Design the port half of the drone's outer body, with half of the fin below its tail. 60 a year. Millimetres: x to port from the centreline, y aft from the nose, z up from the ground.

- Outer section (width; z): 172, 258-422 at y = 130; 340, 196-537 at 720; 284, 248-485 at 1280; 140, 300-436 at 1725. Frames inside hold it.
- Hatch seam: z = 362 at y = 170, 474 at 725, spine at 864. The tail deck lifts off behind y = 1345, above a seam from z = 466 at y = 1358 to 424 at 1735.
- Wing tubes, 26 and 13 across, with leads between them: y = 313 and 368, z = 273 and 271; y = 1420 and 1475, z = 415 and 413.
- A 56 x 5 sprung leg passes the belly at x = 82, y = 343; its knee rises 5.
- Rear foot: y = 1721, z = 3. Rudder: 196 long from y = 1732, z = 61, leaning 16° forward; its servo comes out at y = 1606, z = 222.
- Antenna thread, 6 mm: x = 108, y = 793.
- On the centreline: camera lens, 46 across, y = 425; height sensor, 22 across, y = 477; satellite antenna's 6 mm thread, y = 962; 4 mm pitot tube in the nose, z = 277.
- Receiver antenna's lead: y = 1615, z = 161.
- Hatch latches, on 2 mm rivets: two 15 apart about y = 168, 16 below the seam; one at x = 7.5, y = 880. The rudder servo's lid has two 2.2 mm screws, 69 apart.

It must be light and shed rain.

The shell has to be light and smooth, and the frames inside hold its shape. I press it from 0.3 mm 5052-H32 sheet. Splitting the body on the centreline lets each half lift sideways off its die, and the half fin comes in the same pressing, so there is no joint between fin and hull.

Each pair of wing tubes and the leads between them share one 80 x 31 window with 8 mm corners. One cut is simpler than three, and the edge is clear of the tubes. The leg's window is 27 x 69, turned 20°. It reaches 6 mm further outboard than the unloaded leg needs, so that the rising knee does not strike the sheet.

The rudder's bay is 199 long for a 196 rudder. A 46 x 54 opening lets its servo out. The antenna hole is 6.5. Water that gets in behind about y = 1240 collects in the hollow fin, so this half has its half of a 4 mm drain hole in the sole, behind the foot. Ahead of that the belly falls forward to z = 194 at y = 620, nearly 3 mm below the nearest opening. Without a drain water would stand there, and so would petrol from a leak, so a 10 mm hole at x = 17, y = 620 lets them out, clear of the tape behind the seam. It is wider than the fin's because surface tension can hold some 6 mm of water over a 4 mm hole: the fin fills deeper than that, but the belly can't. Over 10 mm it holds about 1 mm.

CAD program (CadQuery, mm):

```python
"""Fuselage shell port."""

import math
import cadquery as cq

X, Y, Z = cq.Vector(1, 0, 0), cq.Vector(0, 1, 0), cq.Vector(0, 0, 1)
FAR = 4000
SKIN = 0.3
SEAM = 0.08  # half the glue line between two shells
SKIRT = 3  # a half body runs this far past its parting, which gives the rim its draft
HULL = [
    (0, 4, 334, 338, 342, 0.55, 0.55),
    (6, 21, 319, 338, 356, 0.55, 0.55),
    (25, 41, 301, 338, 373, 0.55, 0.55),
    (70, 64, 280, 339, 395, 0.58, 0.55),
    (130, 86, 258, 340, 422, 0.62, 0.55),
    (240, 120, 226, 343, 470, 0.68, 0.55),
    (385, 150, 204, 349, 512, 0.72, 0.55),
    (550, 167, 195, 357, 533, 0.72, 0.55),
    (720, 170, 196, 367, 537, 0.7, 0.55),
    (900, 166, 206, 380, 527, 0.66, 0.55),
    (1100, 157, 226, 395, 507, 0.6, 0.58),
    (1280, 142, 248, 405, 485, 0.55, 0.62),
    (1500, 110, 277, 400, 462, 0.55, 0.68),
    (1725, 70, 300, 380, 436, 0.7, 0.78),
]
TAIL = HULL[-1][0]
HATCH_LINE = [(-10, 357), (170, 362), (320, 379), (515, 416), (725, 474), (900, 548)]  # y, z
DECK_LINE = [(1345, 500), (1358, 466), (TAIL + 10, 424)]  # seam of the tail deck, which lifts off with the dorsal fin
VENTRAL_HEEL, VENTRAL_RAKE = (1795, 3), 16  # lower end of the straight trailing edge, and its lean
VENTRAL = [(1678, 3, 3, 9), (1610, 55, 55, 10.5), (1530, 112, 110, 12), (1440, 165, 175, 13), (1330, 215, 250, 14), (1170, 262, 330, 15)]  # leading edge y, z; trailing edge z; half thickness
FIN_EDGE, FIN_SLOPE = 1.5, 0.1
DRAIN, DRAIN_Y = 4, 1762  # in the ventral fin's sole, behind its pad
BELLY_DRAIN, BELLY_DRAIN_X, BELLY_DRAIN_Y = 10, 17, 620  # at the belly's lowest place, clear of the tape behind the seam
INCIDENCE = 2
WEDGE = 54  # the straight rear part of every section
CREST = 0.68  # thickest place, as a share of the chord from the trailing edge
WINGS = {"Front": (448, 263), "Rear": (1555, 405)}  # y, z
FLAP_CHORD = 45
FLAP_GAP = 0.5
ROOT_WINDOW, ROOT_WINDOW_AT = (80, 31), (-110.5, 5.5)
SERVO_OFFSET = 8
LONG_ROD = 85
RUDDER_Z, RUDDER_LENGTH, RUDDER_HORN = 61, 196, 174  # foot of the hinge, and lengths along it
WELL, WELL_X = (46, 54), -15  # the opening through which a servo comes out on its lid
SCREW_BLOCK = 14
LEG_TOP = 227
LEG_Y = 343
LEG_WINDOW = (21, 69, 3)
LEG_WINDOW_X = 82
LEG_WINDOW_SKEW = -20
LEG_WINDOW_ROOM = 6  # more on the window's outer side, where the knee springs up in a landing
CAMERA_Y = 425
LENS_D = 46
LIDAR_Y = 477
LIDAR_D = 22
GNSS_Y = 962
ANTENNA_AT, ANTENNA_HOLE = (108, 793), 6.5  # SMA bulkhead
PITOT_Z, PITOT_D = 277, 4
NOSE_LATCH = (168, 362)
SPINE_LATCH_Y = 864
LATCH_BASE, LATCH_RIVETS = 16, 15  # from the seam; between a pair
WHIP_AT = (1615, 161)


def faired(rows, share):
    """The row at a share of the way along smooth curves through the given rows."""
    steps = [math.hypot(b[0] - a[0], b[1] - a[1]) for a, b in zip(rows, rows[1:])]
    rates = [[(v - u) / h for u, v in zip(a, b)] for a, b, h in zip(rows, rows[1:], steps)]
    slopes = [rates[0], *([(p * h + q * g) / (g + h) for p, q in zip(a, b)] for a, b, g, h in zip(rates, rates[1:], steps, steps[1:])), rates[-1]]
    s, k = share * sum(steps), 0
    while k < len(steps) - 1 and s > steps[k]:
        s, k = s - steps[k], k + 1
    t, h = s / steps[k], steps[k]
    return [(1 + 2 * t) * (1 - t) ** 2 * a + t * (1 - t) ** 2 * h * p + t * t * (3 - 2 * t) * b + t * t * (t - 1) * h * q
            for a, b, p, q in zip(rows[k], rows[k + 1], slopes[k], slopes[k + 1])]


def solved(rising, value):
    """Where between 0 and 1 a rising function has this value."""
    low, high = 0, 1
    for _ in range(36):
        middle = (low + high) / 2
        low, high = (middle, high) if rising(middle) < value else (low, middle)
    return low


def hull_marks(share):
    y, half, belly, widest, back, *fullness = faired(HULL, share)
    return [cq.Vector(-SKIRT, y, belly), cq.Vector(half, y, widest), cq.Vector(-SKIRT, y, back), *fullness]


def arch(share, inset=0):
    """Seven poles of a half section, foot to crown to foot, moved inward square to the body's surface."""
    *points, full_a, full_b = hull_marks(share)
    before, after = hull_marks(max(share - 0.001, 0)), hull_marks(min(share + 0.001, 1))
    for k, out in enumerate((Z * -1, X, Z)):
        run = after[k] - before[k]
        points[k] = points[k] - (out * run.y - Y * run.dot(out)).normalized() * inset
    if share in (0, 1):
        points = [cq.Vector(p.x, points[1].y, p.z) for p in points]
    a, crown, b = points
    return [a, a + X * ((crown.x - a.x) * full_a), crown + Z * ((a.z - crown.z) * full_a), crown,
            crown + Z * ((b.z - crown.z) * full_b), b + X * ((crown.x - b.x) * full_b), b]


def arch_wire(p):
    return cq.Wire.assembleEdges([cq.Edge.makeBezier(p[:4]), cq.Edge.makeBezier(p[3:]), cq.Edge.makeLine(p[6], p[0])])


def hull_arch(y):
    return arch(solved(lambda share: arch(share)[3].y, y))


def hull(inset=0, count=40):
    shares = [0, *((1 - math.cos(math.pi * k / count)) * 0.4 + 0.2 * k / count for k in range(1, count)), 1]
    return cq.Solid.makeLoft([arch_wire(arch(share, inset)) for share in shares])


def fin_foil(nose_y, nose_z, tail_y, tail_z, half, inset):
    """Fifteen poles of an aerofoil, from the trailing edge over one side, round the nose and back."""
    nose, tail = cq.Vector(0, nose_y, nose_z), cq.Vector(0, tail_y, tail_z)
    chord, ahead = (nose - tail).Length, (nose - tail).normalized()
    wedge, crest = min(WEDGE, 0.46 * chord), CREST * chord
    third = (crest - wedge) / 3
    slope = FIN_SLOPE * math.cos(math.atan2(tail_z - nose_z, tail_y - nose_y) - math.radians(VENTRAL_RAKE))
    slope = min(slope, (half - FIN_EDGE) / (wedge + third))
    poles = [(inset, FIN_EDGE + slope * inset - inset), (wedge, FIN_EDGE + slope * wedge - inset),
             (wedge + third, FIN_EDGE + slope * (wedge + third) - inset),
             (crest - third, half - inset), (crest, half - inset), (crest + 0.55 * (chord - inset - crest), half - inset),
             (chord - inset, 0.48 * (half - inset)), (chord - inset, 0)]
    one, other = [[tail + ahead * s + X * (way * h) for s, h in poles] for way in (1, -1)]
    return one + other[-2::-1]


def foil_wire(p):
    return cq.Wire.assembleEdges([cq.Edge.makeLine(p[0], p[1]), *(cq.Edge.makeBezier(p[k:k + 4]) for k in (1, 4, 7, 10)),
                                  cq.Edge.makeLine(p[13], p[14]), cq.Edge.makeLine(p[14], p[0])])


def ventral_edge(z):
    return VENTRAL_HEEL[0] - (z - VENTRAL_HEEL[1]) * math.tan(math.radians(VENTRAL_RAKE))


def ventral_fin(inset=0):
    sole = VENTRAL_HEEL[1] + inset
    return cq.Solid.makeLoft([foil_wire(fin_foil(y, max(z, sole), ventral_edge(max(tail, sole)), max(tail, sole), half, inset)) for y, z, tail, half in VENTRAL])


def fuselage(inset=0):
    """The port half with the ventral fin."""
    return hull(inset).fuse(ventral_fin(inset))


def hit(solid, start, way):
    """Where a line first meets a solid, and the outward direction there."""
    start = cq.Vector(start)
    inside = cq.Edge.makeLine(start, start + way * 1000).intersect(solid)
    point = min((v.Center() for v in inside.Vertices()), key=lambda p: (p - start).Length)
    normal = solid.facesIntersectedByLine(start, way)[0].normalAt(point)
    return point, normal if normal.dot(way) < 0 else normal * -1


def pad_place(solid, start, way, toward, side=1):
    """A place on a skin, its x pointing as nearly as it can along toward; side 0 puts it upright on the centre plane."""
    point, normal = hit(solid, start, way)
    along = toward - normal * toward.dot(normal)
    return cq.Location(cq.Plane(*(cq.Vector(side * v.x, v.y, v.z) for v in (point, along, normal))))


def drill(place, d, reach=3):
    """A round hole's tool: place (z out of the skin), diameter, reach to either side."""
    return cq.Workplane().cylinder(2 * reach, d / 2).val().moved(place)


def punch(width, height, radius, place, reach=40):
    outline = cq.Sketch().rect(width, height).vertices().fillet(radius)
    return cq.Workplane(origin=(0, 0, -reach)).placeSketch(outline).extrude(2 * reach).val().moved(place)


RUDDER_TOP = FIN_EDGE + FIN_SLOPE * FLAP_CHORD
RAKE = math.radians(VENTRAL_RAKE)
RUDDER_WAY = cq.Vector(0, -math.sin(RAKE), math.cos(RAKE))  # up along the hinge
RUDDER_PLACE = cq.Location(cq.Plane(
    (-RUDDER_TOP, ventral_edge(RUDDER_Z) - FLAP_CHORD / math.cos(RAKE), RUDDER_Z),
    RUDDER_WAY, (-1, 0, 0))) * cq.Location((RUDDER_HORN, 0, 0))
WELL_PLACE = RUDDER_PLACE * cq.Location((-WELL_X, SERVO_OFFSET - LONG_ROD, 0))

# Side views' outlines, run right through the aircraft
above_hatch_line = (
    cq.Workplane("YZ", origin=(-400, 0, 0))
    .spline(HATCH_LINE)
    .lineTo(HATCH_LINE[-1][0], HATCH_LINE[-1][1] + 100)
    .lineTo(HATCH_LINE[0][0], HATCH_LINE[0][1] + 300)
    .close()
    .extrude(800)
)
deck_y, deck_z = DECK_LINE[-1]
above_deck_line = (
    cq.Workplane("YZ", origin=(-400, 0, 0))
    .polyline([*DECK_LINE, (deck_y + 200, deck_z), (deck_y + 200, deck_z + 400), (DECK_LINE[0][0], DECK_LINE[0][1] + 300)])
    .close()
    .extrude(800)
)
tail_end = cq.Workplane().box(210, 102, 160, centered=False).translate((-10, TAIL - 2, 285))

rudder_bay = punch(RUDDER_LENGTH + 3, 60, 2, RUDDER_PLACE * cq.Location((RUDDER_LENGTH / 2 - RUDDER_HORN, 30 - FLAP_GAP, 0)))
belly_ports = [punch(d + 2, d + 2, 2, cq.Location((0, y, hull_arch(y)[0].z))) for y, d in ((CAMERA_Y, LENS_D), (LIDAR_Y, LIDAR_D))]

bare_shell = (
    cq.Workplane(obj=fuselage())
    .clean()
    .intersect(cq.Workplane().box(FAR - SEAM, FAR + 10, FAR, centered=False).translate((SEAM, -10, 0)))
    .cut(cq.Workplane(obj=fuselage(SKIN)))
    .cut(cq.Workplane().add(above_hatch_line).add(above_deck_line).add(tail_end))
    .cut(cq.Workplane().add([rudder_bay, *belly_ports]))
)

# For the leg, both wings' sleeves and the rudder's servo
leg_place = cq.Location((LEG_WINDOW_X, LEG_Y, LEG_TOP), (0, 0, 1), LEG_WINDOW_SKEW) * cq.Location((LEG_WINDOW_ROOM / 2, 0, 0))
shell_windows = [punch(LEG_WINDOW[0] + LEG_WINDOW_ROOM, LEG_WINDOW[1], LEG_WINDOW[2], leg_place, 25)]
for y, z in WINGS.values():
    wing_place = cq.Location((0, y, z), (1, 0, 0), -INCIDENCE)
    shell_windows.append(punch(*ROOT_WINDOW, 8, wing_place * cq.Location(cq.Plane.named("YZ")) * cq.Location((*ROOT_WINDOW_AT, 125))))
shell_windows.append(punch(*WELL, 3, WELL_PLACE))

# Seats of the hatch's latches: beside the nose, and on the spine
body, fin = hull(), ventral_fin()
nose_latch = pad_place(body, (400, NOSE_LATCH[0], NOSE_LATCH[1] - LATCH_BASE), X * -1, Z)
spine_latch = pad_place(body, (0, SPINE_LATCH_Y + LATCH_BASE, 700), Z * -1, Y * -1, 0)
rivets = [seat * cq.Location((0, way * LATCH_RIVETS / 2, 0)) for seat, way in ((nose_latch, -1), (nose_latch, 1), (spine_latch, 1))]

# Where the screws of the servo's lid cross the skin
lid_starts = [(WELL_PLACE * cq.Location((0, way * (WELL[1] + SCREW_BLOCK + 1) / 2, -60))).toTuple()[0] for way in (-1, 1)]
lid_seats = [pad_place(fin, start, X * -1, RUDDER_WAY) for start in lid_starts]

pitot = hit(body, (0, -50, PITOT_Z), Y)[0]
shell_holes = [
    *(drill(place, 2.3) for place in rivets),
    drill(pad_place(body, (*ANTENNA_AT, 0), Z, Y), ANTENNA_HOLE),
    drill(pad_place(fin, (100, *WHIP_AT), X * -1, RUDDER_WAY), 3),
    *(drill(seat, 2.4) for seat in lid_seats),
    drill(cq.Location((0, GNSS_Y, hull_arch(GNSS_Y)[6].z)), ANTENNA_HOLE),
    drill(cq.Location(pitot.toTuple(), (1, 0, 0), 90), PITOT_D + 1, 18),
    drill(cq.Location((0, DRAIN_Y, VENTRAL_HEEL[1]), (1, 0, 0), 180), DRAIN),
    drill(cq.Location((BELLY_DRAIN_X, BELLY_DRAIN_Y, hull_arch(BELLY_DRAIN_Y)[0].z)), BELLY_DRAIN),
]

result = bare_shell.cut(cq.Workplane().add(shell_windows + shell_holes))
```
